Power has to pass from an upright bar at the front of a switchboard to a horizontal bar at the rear, 400 A a phase. Both bars are 50 mm wide. Take the midpoint between two M10 bolts on the upright bar's back as datum; the bolts sit 15.9 mm above and below it, with 23 mm washers. The horizontal bar's front face lies 323 mm behind, its centreline 92 mm lower, and it has one M12 bolt with 29 mm washers. In a short circuit of 54 kA peak the next phase's connector, 163 mm away, pushes with about 3.6 kN a metre. There are three phases and a neutral, all alike, which makes 4,000 pieces a year.

Copper lets a thin bar carry the current and still take tight bends. I use 50 x 6 flat bar: 300 mm², 1.33 A/mm² along the run. The bolt holes narrow it, but only in the laps, where the other bar is already taking over current. A heating test has to confirm the joints.

Two right-angle bends make a Z. The run to the rear lies 46 mm below the datum, halfway down to the M12 bolt. The M10 washers then stay 8 mm clear of the first bend, and the M12 washer 21 mm clear of the second.

About 2.8 kN a metre of the fault force acts across the 6 mm thickness. Over a run of 311 mm with free ends that is 34 N m and about 113 MPa, which half-hard copper withstands. The bar is bent first and drilled afterwards in a jig, so bending errors don't shift the holes, and then tinned.

The part in build123d (millimetres):

```python
"""Bus connector. From the back of an upright bar (z = 0) to the face of its through bar."""

from math import atan2, cos, degrees, radians, sin
from build123d import *

STEP = 31.75  # the 1.25 in grid of rails, bars and plates
CLEAR_10 = 11
SIDE_POST_Y = 322
CROSS_FRONT_Y = 197.5
CROSS_REAR_Y = 2 * SIDE_POST_Y - CROSS_FRONT_Y
BAR_W = 50
BAR_T = 10
BUS_Y = 157.5
BUS_BACK = BUS_Y + BAR_T
HEAVY_T, HEAVY_R = 6, 7.5  # connectors, main straps and ground bar
CONNECTOR_LAP, CONNECTOR_DROP = 32, 46
UPRIGHT_T = 4
POST_INSULATOR = 40
THROUGH_Y = CROSS_REAR_Y + UPRIGHT_T + POST_INSULATOR
SPLICE_D = 13.5


def polar(origin, radius, angle):
    return origin[0] + radius * cos(radians(angle)), origin[1] + radius * sin(radians(angle))


def bearing(a, b):
    return degrees(atan2(b[1] - a[1], b[0] - a[0]))


SIDES = (-1, 1)


def fold(plane, line, t, r, length):
    """Adds a sheet of thickness t, bent along its middle line with inside radius r, centred on the plane."""
    ways = [bearing(a, b) for a, b in zip(line, line[1:])]
    turns = [0, *((b - a + 180) % 360 - 180 for a, b in zip(ways, ways[1:])), 0]
    faces = {s: [polar(p, s * t / 2 / cos(radians(turn / 2)), way + turn / 2 + 90) for p, way, turn in zip(line, [ways[0], *ways], turns)] for s in SIDES}
    with BuildSketch(plane) as section:
        Polygon(*faces[-1], *faces[1][::-1], align=None)
        for s in SIDES:
            for corner, turn in zip(faces[s], turns):
                if turn:
                    fillet(section.vertices().sort_by_distance(corner)[0], r if s * turn > 0 else r + t)
    extrude(section.sketch, amount=length / 2, both=True)


def pierce(plane, spots, d, reach=8):
    """Cuts round holes, to this reach on both sides of the plane."""
    with Locations(*[plane.location * Pos(*spot) for spot in spots]):
        Cylinder(d / 2, 2 * reach, mode=Mode.SUBTRACT)


h, reach = HEAVY_T / 2, THROUGH_Y - BUS_BACK
with BuildPart() as connector:
    fold(Plane.YZ, [(CONNECTOR_LAP, -h), (-CONNECTOR_DROP, -h), (-CONNECTOR_DROP, h - reach), (-2 * CONNECTOR_DROP - BAR_W / 2, h - reach)],
         HEAVY_T, HEAVY_R, BAR_W)
    pierce(Plane.XY, [(0, s * STEP / 2) for s in SIDES], CLEAR_10)
    pierce(Plane.XY.offset(-reach), [(0, -2 * CONNECTOR_DROP)], SPLICE_D)

result = connector.part
```
